A hydraulic cylinder on a robot pulls with up to 46.5 kN, and this piece closes the rear of its tube and ties it to a pivot eye. The tube has a 60 mm bore and a 90 mm outside, and its rear edge is bevelled 8 mm deep and 5 mm along for welding. Measured from that rear edge, the piston comes as near as 11.8 mm inside the tube, the end of its rod, which stands 1 mm out of it, as near as 10.8 mm, and the eye's face lies 18 mm behind. The eye is 36 mm thick and has an M24 × 2 thread 38 mm deep on the cylinder's axis. There is no oil behind the piston, and air must pass in and out there as it moves. The yearly need is 1,500.

One turned piece gives disc, spigot and stud on a common axis, so the pull runs straight from tube to eye. S355 matches the tube for welding.

The disc is 90 mm across and 18 mm thick, which fills the space between tube and eye. Its front edge has a bevel of 8 × 5 mm that completes the weld's vee with the tube's. A spigot of 59.9 mm centres it in the bore; at 8 mm long it stays 3.8 mm short of the piston and 2.8 mm short of the rod's end.

The M24 × 2 stud is 28 mm long. It is weakest in the thread relief, 21 mm across: 46,500 / 346 mm² = 134 MPa, against a yield of about 315 in bar this thick.

A 4 mm hole 24 mm off the axis vents the room behind the piston. The eye reaches only 18 mm from the axis on that side, so the hole stays open.

CAD program (CadQuery, mm):

```python
"""Barrel end. z runs along the axis toward the piston, from the middle of the pivot eye: the tube's rear edge is at z = 90."""

import cadquery as cq

CYLINDER_BORE = 60
CYLINDER_D = 90
CYLINDER_THREAD = 24
CYLINDER_CAP = (72, 90)
CYLINDER_SPIGOT = 8
VEE_DEEP, VEE_SIDE = 8, 5  # for the weld between the barrel and its end
EYE_GRIP = 28

TOP = CYLINDER_CAP[1] + CYLINDER_SPIGOT

BARREL_END_PROFILE = [
    (0, TOP),
    (CYLINDER_BORE / 2 - 1, TOP),
    (CYLINDER_BORE / 2 - 0.05, TOP - 1),
    (CYLINDER_BORE / 2 - 0.05, CYLINDER_CAP[1]),
    (CYLINDER_D / 2 - VEE_DEEP, CYLINDER_CAP[1]),
    (CYLINDER_D / 2, CYLINDER_CAP[1] - VEE_SIDE),
    (CYLINDER_D / 2, CYLINDER_CAP[0] + 4),
    (CYLINDER_D / 2 - 4, CYLINDER_CAP[0]),
    (CYLINDER_THREAD / 2, CYLINDER_CAP[0]),
    (CYLINDER_THREAD / 2, CYLINDER_CAP[0] - EYE_GRIP + 1.5),
    (CYLINDER_THREAD / 2 - 1.5, CYLINDER_CAP[0] - EYE_GRIP),
    (0, CYLINDER_CAP[0] - EYE_GRIP),
]
RELIEF = 4.15  # width of the groove at the end of a turned thread
PITCH = 2

piece = cq.Workplane("XZ").polyline(BARREL_END_PROFILE).close().revolve(360, (0, 0), (0, 1))

# vents the room behind the piston
vent = cq.Workplane("XY", origin=(0, -24, TOP)).circle(4 / 2).extrude(-28)

# the groove beside the shoulder
root = CYLINDER_THREAD - 1.5 * PITCH
groove = (
    cq.Workplane("XY", origin=(0, 0, CYLINDER_CAP[0]))
    .circle(root / 2 + 7)
    .circle(root / 2)
    .extrude(-RELIEF)
)

result = piece.cut(vent).cut(groove)
```
